The nose of a 4.25 kg floor robot rides on a swivelling roller, and this piece joins the roller to the swivel; if the robot drops off a sill, the roller may take the whole 42 N for a moment. Heights are from the floor: the roller is 25.8 mm across and 16.4 mm wide, on a 3 × 22 mm steel pin 13 mm up and 7 mm behind the swivel axis, and a headed 4 mm steel stem stands on that axis with its head down and the shoulder at 28.5 mm and turns in the body above. The body has a round well of 24.3 mm radius, open at 21 mm and roofed at 34.05 mm, hair and wet grit get everywhere, and we build 60,000 robots a year.

A single moulding in glass-filled PA6 is stiff enough and doesn't rust. The 42 N acts 7 mm off the stem and bends the joint with 294 N mm. The hub grips the stem over about 5.2 mm, so the edge pressure is 6 × 294 / (4 × 5.2²) = 16 MPa, low for this material. The hole is 3.96 mm, so the stem is a press fit and turns with the fork.

The hub's top at 34 mm bears on the well's roof. Below it a 2.2 mm disc spreads out over the roller, 2.6 mm clear of the tread.

From the disc's edge a skirt hangs down to 19 mm, 2 mm below the robot's floor. With the well's wall it makes a narrow, deep gap that keeps hair from the stem.

Two cheeks, 2.8 mm thick at the root, take the axle in 2.97 mm holes, which need no clip: the 3 mm pin stretches their edges by 0.03 / 2.97 = 1%, as at the stem, which holds the axle. Holes of 2.92 mm would grip harder, but stretch by 0.08 / 2.92 = 2.7%, while this material breaks at about 3.5% when dry, and sooner at the weld line beside a moulded hole, so the cheeks could crack.

The part in CadQuery (millimetres):

```python
"""Caster fork. About the swivel's axis, at the robot's heights."""

import cadquery as cq

WALL = 2.2
DRAFT = 0.5
CORNER = WALL / 2
LEAD_IN = 0.3
CASTER_TRAIL = 7
CASTER_R = 13
FORK_TOP = 28.5
PIVOT_PIN = (4, 24.6)


def corner(x, y):
    return cq.selectors.NearestToPointSelector((x, y, 0))


# sketch (r, z)
profile = (
    cq.Sketch()
    .polygon([
        (0, FORK_TOP), (20.6, FORK_TOP), (20.8, 19), (22.8, 19), (22.6, FORK_TOP + WALL),
        (4.5, FORK_TOP + WALL), (4.4, FORK_TOP + 5.5), (0, FORK_TOP + 5.5), (0, FORK_TOP),
    ])
    .vertices(corner(20.6, FORK_TOP)).fillet(CORNER).reset()
    .vertices(corner(22.6, FORK_TOP + WALL)).fillet(3).reset()
    .vertices(corner(4.5, FORK_TOP + WALL)).fillet(CORNER).reset()
)
cap = cq.Workplane("XZ").placeSketch(profile).revolve(360, (0, 0, 0), (0, 1, 0))

# sketch (y, z), heights along +x
cheek = (
    cq.Workplane("YZ")
    .polyline([
        (CASTER_TRAIL - 4.5, CASTER_R - 4.5), (CASTER_TRAIL + 4.5, CASTER_R - 4.5),
        (16, FORK_TOP + 1), (-12, FORK_TOP + 1),
    ])
    .close()
    .extrude(12, both=True)
    .edges("|X and <Z").fillet(3.5)
)
# both cheeks narrow downwards by the draft
cheeks = (
    cq.Workplane("YX", origin=(0, 0, FORK_TOP + 1))
    .pushPoints([(0, -9.7), (0, 9.7)])
    .rect(40, 2.8)
    .extrude(FORK_TOP + 1 - 5, taper=DRAFT)
    .intersect(cheek)
)

# grips the 3 pin; a tighter hole could crack the cheeks
caster_axle_pin = (
    cq.Workplane("YZ")
    .center(CASTER_TRAIL, CASTER_R)
    .circle(2.97 / 2)
    .extrude(13, both=True)
)

# the pivot pin's hole, with a lead-in chamfer at its mouth
bore_r = (PIVOT_PIN[0] - 0.04) / 2
bore = (
    cq.Workplane("XZ")
    .polyline([
        (0, FORK_TOP), (bore_r + LEAD_IN, FORK_TOP), (bore_r, FORK_TOP + LEAD_IN),
        (bore_r, FORK_TOP + 6), (0, FORK_TOP + 6),
    ])
    .close()
    .revolve(360, (0, 0, 0), (0, 1, 0))
)

result = cap.union(cheeks).cut(caster_axle_pin).cut(bore)
```
